- Main body of a pocket quadcopter. Datum: body centre, underside at z = 0, y lengthwise.
- Four sprung motor pods hinge at x ±27, y ±45, z 4.6 mm. Each folds 90° inward along a line 20° from x, toward the middle.
- Pod lugs are 8.2 mm across, on a 1.5 x 11.5 mm pin. An upright pod rests at z 6.4, about 3 mm outboard of its pin.
- Folded, the 6 mm motor can lies level at pin height. A 40 mm propeller lies crosswise, 21 mm from the pin.
- Inside: a 6 mm cell on 0.5 mm tape, with 0.4 mm for swelling, above a 0.9 mm lid.
- The lid's sixteen hooks, 1.8 mm wide, catch at z 6.15.
- Lens barrel: 5.2 mm, z 3.9, in the nose, which points to -y.
- A sprung latch bar on each side, z 3.1 to 6.4, holds two folded pods by its teeth. Its pad, at x ±27, is pressed 1.4 mm inward to free them; the shell's stops take a squeeze of 30 N.
- Two 0.8 mm circuit boards, z 4.5 to 5.3, hang from the roof by five 1.2 x 3 mm screws. Four more hold the lid.
- Motor leads and two antennas, all of 0.5 mm wire, run between ribs and pips under the roof.
- Loads: 20 N down on a folded can; 10 N outward, 13.7 mm above a hinge.
- Indoors; 100,000 a year.

The cell's stack plus a 0.9 mm roof gives 8.7 mm of height. I mould roof, walls and hinge cups as one ABS piece, so no joint carries hinge load. Walls are about 1 mm, with 1° of draft.

The propellers need deep slots, which almost sever the corners. A 3 mm wide saddle catches each folded can. With a gusset and a 2.75 x 1.3 mm bridge, it ties the pocket to the nose or tail. The bridge is the place to test under the 20 N load.

Two ribs in each cup, level at 6.4 mm, stop the upright pod. The sloping side of one winds its spring as it goes in.

Moulded hinge bores would need four more slides, so the ears are drilled 1.5 mm in a jig. Small windows in the roof let the mould form the ledges for the lid's hooks without slides. Only the 5.4 mm lens opening needs one.

CAD program (FreeCAD, mm):

```python
"""Top shell."""

import math
import FreeCAD as App
import Part
from FreeCAD import Vector

MOTOR_X, MOTOR_Y = 27, 45
SWEEP = 20  # each pod folds along a line swung this far from x
PIN_Z = 4.6
TOP, RIM, SKIN, WALL, EDGE_R = 8.7, 0.6, 0.9, 1.0, 0.3
ROOF = TOP - SKIN
DRAFT, RIB_DRAFT, PLAY = 1, 0.6, 0.15
FLANK, FLANK_Y, WAIST, WAIST_Y = 27, 14, 23.2, 27.5
SLOT_END, SLOT_OUT, SLOT_IN, SLOT_KNEE_V = 17.2, 15.1, 10.3, -9.8
SPINE = [(10.2, 24, 14), (5.6, 33.5, 12)]  # flank of nose and tail: x, y, radius
NOSE_HALF, NOSE_NECK, NOSE_Y, TAIL_NECK, TAIL_Y = 4.75, 37.5, 42.6, (3.9, 39.3), 42.6
LENS_Z = 3.9
LENS_BORE = 5.4
CHIN_DEPTH = 1.4
BROW_Z = 4.6
CUP_U, CUP_V, CUP_FLAT, CUP_KNEE, CUP_BACK, CUP_LOW = 4.9, 5.6, 1.9, 1.6, -5.2, 6.3
POCKET_U, POCKET_V, POCKET_END = 3.8, 4.45, -16.1
FENCE_V, FENCE_RAMP, FENCE_TOP, FENCE_TIP, FENCE_TIP_Z = 5.35, (-2.7, -4.1), -15.5, -18.6, 3
EAR_R, EAR_V, EAR_HOLE, EAR_SINK = 1.8, 6.15, 1.5, 1.8
FLOOR_U, FLOOR_V = -2.5, 2.7  # opening under the folded pod
BRIDGE_V, BRIDGE_Z, GUSSET_END = 1.7, 1.3, -21.6
BRIDGE_END = -24.8  # the bridge runs on under the whole wall of nose and tail
SADDLE_U, SADDLE_Z, SADDLE_R, SADDLE_TIE_V = (-17.4, -14.4), 2.8, 3.3, -7.5
WINDOW_U = (-15.2, -7.5)  # latch window in the pocket wall
GUIDE_U, GUIDE_V = (-13.4, -11.9), 4.2
ANVIL_V, ANVIL_KNEE_Z, ANVIL_SLOPE = (1.2, 2.2), 1.9, 16  # two ribs in the cup that wind the spring and stop the pod
LEAD_POST_V, LEAD_POST_Z = (-3.2, -2.3), 2.4
HOOKS = [(26.6, 15.4), (15.2, 22), (6.3, 32.5), (23.5, 34.5)]
HOOK_W = 2
HOOK_WINDOW = (2.4, 1.0)
LEDGE_Z = 6.15
LEDGE = 0.4
VENTS = [((15.2, 27.2), 4.2), ((12.7, SLOT_END), 2.2)]
NECK_Z = 6.4
MOTOR_D = 6
COIL_WIRE = 0.4
COIL_R = 1.4
COIL_U = -0.15
LEG_U = COIL_U + COIL_R + COIL_WIRE / 2
LATCH_TRAVEL, PAD_TRAVEL, LATCH_Z, LATCH_PLAY = 1.4, 2, (3.1, 6.4), 0.1
PAD_X = 27
PAD_HALF = 10
PAD_T = 1.3
RECESS_X = 25.8
ARM_X = 22.2
ARM_T = 3.4
ARM_END_Y = 31.4
WEB_X = 21.7
WEB_T = 1.2
BEARER_Y = 7.2
BLOCK_U, BLOCK_V = (-13.5, -10.7), (-6, -4.75)
RETURN_X = 18.9
RETURN_RAMP = (2.4, 4.5)
CELL = (33, 20, 6)
CELL_Y = -3.6
BAY_X = 17.9
RIB_Z, FORK_Z, FORK_SLOT = 3, (1, 2.3), 1
BAY_FORK_Y, LOBE_FORK, HOOK_GUARD = 3.5, (23.8, 18.5), (19.9, 33.9, 35.7)
ANTENNA_X = -20.2
ANTENNA_PIPS = (18.5, 21.5, 24.5, 27.5)
PIP_D = 1
BOSS_D = 2.8
PILOT_D = 0.95
WELL_DEPTH = 1.3
COVER_SCREW = (23.8, 12.4)
BOARD_Z, BOARD_T = 4.5, 0.8
BOARD_TOP = BOARD_Z + BOARD_T
FLIGHT_SCREWS, VIDEO_SCREWS = [(5.95, 25.7), (-5.95, 25.7), (0, 9.3)], [(6.5, -17.3), (-6.5, -17.3)]
CAMERA_W = 6.5
CAMERA_L = 3
CAMERA_Y = -40.1
BUTTON_Y = 32.3
BOARD_POSTS, POST_D = [(15.1, 11.2), (-15.1, 11.2), (0, BUTTON_Y)], 1.6
LEAD_D = 0.5
SIN, COS = math.sin(math.radians(SWEEP)), math.cos(math.radians(SWEEP))
CORNER = App.Placement(Vector(MOTOR_X, MOTOR_Y, 0), App.Rotation(Vector(0, 0, 1), SWEEP))


def plan(u, v):
    """x and y of a point of the rear left corner."""
    return MOTOR_X + u * COS - v * SIN, MOTOR_Y + u * SIN + v * COS


def both_sides(half):
    """Corners of a whole outline from those of its +x half."""
    return half + [(-c[0], *c[1:]) for c in reversed(half)]


def outline(corners, inset=0.0, least=0.4):
    """Corners (x, y, radius) of an outline through corners (x, y) or (x, y, radius), anticlockwise, set in by inset."""
    points, result = [Vector(c[0], c[1], 0) for c in corners], []
    for before, point, after, corner in zip(points[-1:] + points, points, points[1:] + points[:1], corners):
        come, go = (point - before).normalize(), (after - point).normalize()
        shift = inset / (1 + come.dot(go))
        rounded = len(corner) > 2 and corner[2] > 0
        radius = max(corner[2] - inset * math.copysign(1, come.cross(go).z), least) if rounded else 0
        result.append((point.x - (come.y + go.y) * shift, point.y + (come.x + go.x) * shift, radius))
    return result


def oblong(x0, x1, y0, y1):
    return outline([(x0, y0), (x1, y0), (x1, y1), (x0, y1)])


def bends(corners, z):
    """Start, middle, end and centre of the arc at each corner of an outline at height z, and the angle it turns."""
    arcs = []
    points = [Vector(x, y, z) for x, y, _ in corners]
    for before, point, after, corner in zip(points[-1:] + points, points, points[1:] + points[:1], corners):
        come, go = (point - before).normalize(), (after - point).normalize()
        turn, radius = math.atan2(come.cross(go).z, come.dot(go)), corner[2]
        reach = radius * math.tan(abs(turn) / 2)
        start, end = point - come * reach, point + go * reach
        centre = start + Vector(-come.y, come.x, 0) * math.copysign(radius, turn)
        middle = centre + (point - centre) * math.cos(turn / 2)
        arcs.append((start, middle, end, centre, turn))
    return arcs


def outline_edges(arcs):
    """The arcs of an outline and the lines between them, anticlockwise."""
    edges = []
    for (start, middle, end, _, _), after in zip(arcs, arcs[1:] + arcs[:1]):
        if (end - start).Length > 1e-6:
            edges.append(Part.Arc(start, middle, end).toShape())
        edges.append(Part.LineSegment(end, after[0]).toShape())
    return edges


def drafted(corners, z0, z1, angle=DRAFT):
    """The outline extruded from z0 to z1; it narrows on the way by the draft angle, or widens if that is negative."""
    first = bends(corners, z0)
    last = bends(outline(corners, abs(z1 - z0) * math.tan(math.radians(angle)), 0), z1)
    faces = [Part.Face(Part.Wire(outline_edges(arcs))) for arcs in (first, last)]
    for a, b, next_a, next_b in zip(first, last, first[1:] + first[:1], last[1:] + last[:1]):
        start, _, end, centre, turn = a
        if (end - start).Length > 1e-6:
            side = Part.LineSegment(start, b[0]).toShape()
            faces.append(side.revolve(centre, Vector(0, 0, math.copysign(1, turn)), math.degrees(abs(turn))))
        faces.append(Part.Face(Part.makePolygon([end, next_a[0], next_b[0], b[2], end])))
    return Part.makeSolid(Part.Shell(faces))


def rib(corners, tip, root):
    """A rib of that size at its tip."""
    return drafted(corners, tip, root, -RIB_DRAFT)


def boss(d, x, y, tip, root):
    """A round boss of that diameter at its tip."""
    return Part.makeCone(d / 2, d / 2 + (root - tip) * math.tan(math.radians(DRAFT)), root - tip, Vector(x, y, tip))


def across(profile, y0, y1):
    """A profile of (x, z) points extruded along y."""
    points = [Vector(x, y0, z) for x, z in profile]
    return Part.Face(Part.makePolygon(points + points[:1])).extrude(Vector(0, y1 - y0, 0))


def along(profile, x0, x1):
    """A profile of (y, z) points extruded along x."""
    points = [Vector(x0, y, z) for y, z in profile]
    return Part.Face(Part.makePolygon(points + points[:1])).extrude(Vector(x1 - x0, 0, 0))


def placed(place, shape):
    return Part.Compound([shape.transformed(place.toMatrix())])


def pair(*solids):
    return [s for one in solids for s in (one, one.mirror(Vector(0, 0, 0), Vector(1, 0, 0)))]


def four(*solids):
    return [s for one in pair(*solids) for s in (one, one.mirror(Vector(0, 0, 0), Vector(0, 1, 0)))]


def body_corners(nose, tail):
    """The outline of the body at its roof."""
    quarter = [(FLANK, FLANK_Y, 12), (WAIST, WAIST_Y, 25), plan(CUP_BACK + 0.6, -POCKET_V), (*plan(POCKET_END, -POCKET_V), 0.5), (*plan(POCKET_END, SLOT_KNEE_V), 4),
               (SLOT_OUT, SLOT_END, 1.2), (SLOT_IN, SLOT_END, 1.2), *SPINE]
    front = [(c[0], -c[1], *c[2:]) for c in reversed(quarter)]
    return both_sides([(NOSE_HALF, -nose, 0.5), (NOSE_HALF, -NOSE_NECK, 8), *front, *quarter, (*TAIL_NECK, 3), (NOSE_HALF, tail, 0.5)])


OUTSIDE = body_corners(NOSE_Y, TAIL_Y)
INSIDE = body_corners(NOSE_Y - CHIN_DEPTH, TAIL_Y)


def on_wall(x, y):
    """The place on the body's outline nearest to x, y: its x runs along the wall, its y inward."""
    target = Part.Vertex(x, y, 0)
    edge = min(outline_edges(bends(outline(OUTSIDE), 0)), key=lambda e: e.distToShape(target)[0])
    point = edge.distToShape(target)[1][0][0]
    way = edge.tangentAt(edge.Curve.parameter(point))
    return App.Placement(point, App.Rotation(Vector(0, 0, 1), math.degrees(math.atan2(way.y, way.x))))


def snap_windows():
    """Openings in the roof, through which the mould forms the ledges that the cover's hooks catch."""
    w, depth = HOOK_WINDOW
    window = drafted(oblong(-w / 2, w / 2, WALL - 0.05, WALL - 0.05 + depth), LEDGE_Z, TOP + 1, -RIB_DRAFT)
    return four(*(placed(on_wall(*at), window) for at in HOOKS))


def wall_notches():
    """Openings from the rim upward: latch windows, latch pads and vents."""
    latch = placed(CORNER, drafted(oblong(*WINDOW_U, -POCKET_V - 1.6, -POCKET_V + 0.3), -1, ROOF - 0.1, RIB_DRAFT))
    vents = [placed(on_wall(*at), drafted(oblong(-w / 2, w / 2, -0.5, 1.6), ROOF - 0.1, -1, -RIB_DRAFT)) for at, w in VENTS]
    pad = drafted(oblong(FLANK - 1.6, FLANK + 0.5, -PAD_HALF - PLAY, PAD_HALF + PLAY), ROOF, -1, -RIB_DRAFT)
    return [*four(latch, *vents), *pair(pad)]


def finger_recesses():
    """The roof's edge stands back over each latch pad, so that a fingertip can follow the pad in."""
    recess = outline([(RECESS_X, 1 - PAD_HALF), (FLANK + 0.1, -PAD_HALF - 0.1), (FLANK + 1, -PAD_HALF - 0.1), (FLANK + 1, PAD_HALF + 0.1), (FLANK + 0.1, PAD_HALF + 0.1), (RECESS_X, PAD_HALF - 1)])
    return pair(drafted(recess, TOP + 0.1, ROOF, RIB_DRAFT))


def chin_relief():
    """What is taken from the lower corners of the nose to leave the round lens boss."""
    y = CHIN_DEPTH - NOSE_Y
    relief = across([(-6, -1), (6, -1), (6, BROW_Z + 1), (LENS_Z - 0.3, LENS_Z - 0.2), (0.3 - LENS_Z, LENS_Z - 0.2), (-6, BROW_Z + 1)], y, y - CHIN_DEPTH - 1)
    return relief.cut(Part.makeCylinder(LENS_Z, CHIN_DEPTH + 1, Vector(0, y, LENS_Z), Vector(0, -1, 0)))


def rim_height(u):
    return TOP - (TOP - CUP_LOW) * (u - CUP_KNEE) / (CUP_U - CUP_KNEE)


def corner_cup():
    """One corner of the shell: hinge cup with its ears, the fence of the pod's pocket and the bridge to the spine."""
    cup = [(CUP_BACK, -CUP_V), (CUP_KNEE, -CUP_V, 0.5), (CUP_U, -CUP_FLAT, 0.5), (CUP_U, CUP_FLAT, 0.5), (CUP_KNEE, CUP_V, 0.5), (FENCE_RAMP[0], CUP_V), (FENCE_RAMP[1], FENCE_V),
           (FENCE_TIP, FENCE_V), (FENCE_TIP, POCKET_V), (CUP_KNEE, POCKET_V), (POCKET_U, CUP_FLAT), (POCKET_U, -CUP_FLAT), (CUP_KNEE, -POCKET_V), (CUP_BACK, -POCKET_V)]
    bed = POCKET_V + 0.4
    floor = [(WINDOW_U[1], -bed), (CUP_KNEE, -bed), (POCKET_U + 0.4, -CUP_FLAT), (POCKET_U + 0.4, CUP_FLAT), (CUP_KNEE, bed), (SADDLE_U[1], bed),
             (SADDLE_U[1], FLOOR_V), (FLOOR_U, FLOOR_V, 0.6), (FLOOR_U, -FLOOR_V, 0.6), (WINDOW_U[1], -FLOOR_V)]
    saddle = [(SADDLE_U[0], -POCKET_V), (POCKET_END + 0.3, SADDLE_TIE_V), (POCKET_END + 0.3, -bed), (SADDLE_U[1], -bed), (SADDLE_U[1], POCKET_V), (SADDLE_U[0], POCKET_V)]
    anvil = [(LEG_U, 0.5), (POCKET_U + 0.3, 0.5), (POCKET_U + 0.3, NECK_Z), (LEG_U + (NECK_Z - ANVIL_KNEE_Z) * math.tan(math.radians(ANVIL_SLOPE)), NECK_Z), (LEG_U, ANVIL_KNEE_Z)]
    gusset = [(SADDLE_U[0] + 0.5, 0.5), (SADDLE_U[0] + 0.5, SADDLE_Z), (FENCE_TIP, SADDLE_Z), (GUSSET_END, BRIDGE_Z), (GUSSET_END, 0.5)]
    corner = drafted(outline(cup), TOP, 0, -DRAFT)
    ears = []
    for side in (1, -1):  # hinge ears
        y = side * EAR_V
        left, low, right = Vector(-EAR_R, y, PIN_Z), Vector(0, y, PIN_Z - EAR_R), Vector(EAR_R, y, PIN_Z)
        half_disc = Part.Face(Part.Wire([Part.Arc(left, low, right).toShape(), Part.LineSegment(right, left).toShape()]))
        ears.append(half_disc.extrude(Vector(0, -side * (EAR_V - FENCE_V + 0.3), 0)))
        ears.append(drafted(oblong(-EAR_R, EAR_R, *sorted((side * (FENCE_V - 0.3), side * EAR_V))), PIN_Z, TOP))
    corner = corner.fuse(ears).removeSplitter()
    tip = FENCE_TIP - 1
    corner = corner.cut([
        across([(CUP_KNEE, TOP), (CUP_U + 1, rim_height(CUP_U + 1)), (CUP_U + 1, TOP + 1), (CUP_KNEE, TOP + 1)], -8, 8),
        across([(FENCE_TOP, TOP), (tip, TOP), (tip, FENCE_TIP_Z + 0.3), (FENCE_TIP, FENCE_TIP_Z + 0.3)], 3, 7),
        across([(FENCE_TOP, 0), (FENCE_TIP, FENCE_TIP_Z - 0.2), (tip, FENCE_TIP_Z - 0.2), (tip, 0)], 3, 7),
    ])
    parts = [drafted(outline(floor), 0, SKIN, 0)]
    for side in (1, -1):  # the spring's fixed leg slides down one of these ribs, and the upright pod lands on their level tops
        parts.append(across(anvil, -POCKET_V, POCKET_V).common(rib(oblong(0, CUP_U, *sorted(side * v for v in ANVIL_V)), NECK_Z, 0)))
    parts.append(rib(oblong(FLOOR_U, FLOOR_U + SKIN, *LEAD_POST_V), LEAD_POST_Z, 0.5))  # keeps the leads in the corner that the folded pod leaves free
    guide = [(GUIDE_V, 0.5), (bed, 0.5), (bed, ROOF), (POCKET_V + 0.05, ROOF), (GUIDE_V + 0.05, PIN_Z + 1)]
    parts.append(along(guide, *GUIDE_U))  # keeps the folded pod over its tooth
    # the folded motor lands in this saddle, which ties fence and bridge to the body
    motor = Part.makeCylinder(SADDLE_R, 8, Vector(SADDLE_U[1] - 4, 0, PIN_Z - MOTOR_D / 2 + SADDLE_R), Vector(1, 0, 0))
    parts.append(drafted(outline(saddle), 0, SADDLE_Z, 0).cut(motor))
    parts.append(drafted(oblong(BRIDGE_END, SADDLE_U[1], BRIDGE_V, POCKET_V), 0, BRIDGE_Z, 0))
    parts.append(across(gusset, POCKET_V - SKIN, POCKET_V))
    return placed(CORNER, corner.fuse(parts).removeSplitter())


def fork(x0, x1, x, y):
    """A rib from the roof almost to the cover; its slot at x pinches two leads side by side, and the cover shuts them in."""
    slot = drafted(oblong(x - FORK_SLOT / 2, x + FORK_SLOT / 2, y - 1, y + 1), FORK_Z[1], 0, -RIB_DRAFT)
    return rib(oblong(x0, x1, y - SKIN / 2, y + SKIN / 2), FORK_Z[0], ROOF + 0.2).cut(slot)


def antenna_pips():
    """Places of the pips between which each antenna weaves, and the side on which each stands."""
    return [(y, (-1) ** k) for k, y in enumerate(ANTENNA_PIPS)]


def roof_ribs():
    """All that hangs from the roof."""
    root, cell_y = ROOF + 0.2, (CELL_Y - CELL[1] / 2 - 0.2, CELL_Y + CELL[1] / 2 + 0.2)
    keeper, stop, back = LATCH_Z[1] + LATCH_PLAY, ARM_X - ARM_T - LATCH_TRAVEL, BAY_X - SKIN
    guide = [(ARM_X + 0.03, PAD_HALF + PLAY, 0.5), (FLANK - 0.6, PAD_HALF + PLAY), (FLANK - 0.6, PAD_HALF + PLAY + WEB_T), (ARM_X + 0.03, PAD_HALF + PLAY + WEB_T)]
    latch = four(rib(outline(guide), RIB_Z, root),  # guide and outer stop
                 rib(oblong(SLOT_OUT + 0.3, stop - 0.03, ARM_END_Y - 1.5, ARM_END_Y - 1.5 + SKIN), RIB_Z, root),  # stop of the arm's end
                 placed(CORNER, rib(oblong(BLOCK_U[0] - 0.5, BLOCK_U[1], BLOCK_V[0] - 0.3 - SKIN, BLOCK_V[0] - 0.3), keeper, root)),  # keeps the tooth down
                 rib(oblong(RETURN_X, PAD_X - PAD_T - PAD_TRAVEL - 0.3, BEARER_Y, BEARER_Y + SKIN), keeper, root),  # keeps the pad level
                 boss(BOSS_D, *COVER_SCREW, WELL_DEPTH + SKIN, root))
    seat = [(back + 0.2, RETURN_RAMP[0]), (BAY_X - 0.3, RETURN_RAMP[0]), (RETURN_X - 0.03, RETURN_RAMP[1]), (RETURN_X + 0.01, root), (back + 0.2, root)]
    bay = pair(rib(oblong(back, BAY_X - 0.2, -BAY_FORK_Y, BAY_FORK_Y), RETURN_RAMP[0], root),  # side of the cell bay
               across(seat, -1, 1).common(rib(oblong(back, RETURN_X + 1, -0.6, 0.6), RETURN_RAMP[0], root)),  # its ramp loads the return spring as the bar goes in
               rib(oblong(5, 11, cell_y[1], cell_y[1] + SKIN), RIB_Z, root),
               rib(oblong(9.4, 14.4, cell_y[0] - SKIN, cell_y[0]), FORK_Z[0], root))  # also the side of a channel for link and antenna
    leads = four(fork(back, WEB_X - PAD_TRAVEL - 0.05, BAY_X + FORK_SLOT / 2, BAY_FORK_Y),  # also the pad's stop
                 fork(ARM_X + 0.2, LOBE_FORK[0] + 1.6, *LOBE_FORK),
                 rib(oblong(HOOK_GUARD[0], HOOK_GUARD[0] + SKIN, *HOOK_GUARD[1:]), FORK_Z[0], root))  # keeps the leads off the cover's hook
    pips = [boss(PIP_D, ANTENNA_X + side * (PIP_D + LEAD_D / 2) / 2, end * y, keeper + 0.1, root) for y, side in antenna_pips() for end in (1, -1)]
    boards = [boss(d, *at, BOARD_TOP, root) for d, places in ((BOSS_D, FLIGHT_SCREWS + VIDEO_SCREWS), (POST_D, BOARD_POSTS)) for at in places]
    y = CAMERA_Y + CAMERA_L / 2 - SKIN / 2
    camera = [*pair(rib(oblong(CAMERA_W / 2 + PLAY, NOSE_HALF - 0.6, y, y + SKIN), RIB_Z - 1, root)), rib(oblong(-4, 4, y + 0.1, y + SKIN - 0.1), LENS_Z + CAMERA_W / 2 + 0.1, root)]
    return [*latch, *bay, *leads, *pips, *boards, *camera]


def shell_moulding():
    """The top shell as it leaves its mould."""
    shell = drafted(outline(OUTSIDE), TOP, RIM, -DRAFT)
    shell = shell.makeFillet(EDGE_R, [e for e in shell.Edges if e.CenterOfMass.z > TOP - 0.01])
    lens_boss = Part.makeCylinder(LENS_Z, CHIN_DEPTH + 0.2, Vector(0, CHIN_DEPTH - NOSE_Y, LENS_Z), Vector(0, -1, 0))
    shell = shell.fuse(lens_boss).cut(chin_relief())
    shell = shell.fuse(four(corner_cup())).removeSplitter()
    shell = shell.cut(drafted(outline(INSIDE, WALL - SKIN * math.tan(math.radians(DRAFT))), ROOF, -1, -DRAFT))
    shell = shell.cut(wall_notches())
    shell = shell.cut(finger_recesses())
    shell = shell.fuse(roof_ribs()).removeSplitter()
    ledge = along([(0.5, LEDGE_Z - 1.4), (0.8, LEDGE_Z - 1.4), (WALL + LEDGE, LEDGE_Z - 0.4), (WALL + LEDGE, LEDGE_Z), (0.5, LEDGE_Z)], -HOOK_W / 2, HOOK_W / 2)
    shell = shell.fuse(four(*(placed(on_wall(*at), ledge) for at in HOOKS))).removeSplitter()
    shell = shell.cut(snap_windows())
    shell = shell.cut(Part.makeCylinder(LENS_BORE / 2, 2 * CHIN_DEPTH + 1, Vector(0, -NOSE_Y - 0.5, LENS_Z), Vector(0, 1, 0)))
    pilots, mouths = [], []
    for points, mouth, floor in ((screw_points(COVER_SCREW, True), WELL_DEPTH + SKIN, ROOF - 0.8), (FLIGHT_SCREWS + VIDEO_SCREWS, BOARD_TOP, ROOF + 0.2)):
        for x, y in points:  # screw pilots
            pilots.append(Part.makeCone(PILOT_D / 2 + (floor - mouth) * 0.006, PILOT_D / 2 - (floor - mouth) * 0.006, floor - mouth, Vector(x, y, mouth)))
            mouths.append(Part.makeCone(PILOT_D / 2 + 0.2, PILOT_D / 2 - 0.05, 0.4, Vector(x, y, mouth)))
    return shell.cut(pilots).cut(mouths)


def screw_points(at, both_ends=False):
    return [(sx * at[0], sy * at[1]) for sy in ((1, -1) if both_ends else (1,)) for sx in (1, -1)]


sink_depth = (EAR_SINK - EAR_HOLE) / 2
pin_hole = Part.makeCylinder(EAR_HOLE / 2, 2 * EAR_V + 0.5 - sink_depth, Vector(0, -EAR_V - 0.5, PIN_Z), Vector(0, 1, 0))
pin_hole = pin_hole.fuse(Part.makeCone(EAR_HOLE / 2, EAR_SINK / 2, sink_depth, Vector(0, EAR_V - sink_depth, PIN_Z), Vector(0, 1, 0)))

result = shell_moulding().cut(four(placed(CORNER, pin_hole)))
Part.show(result)
```
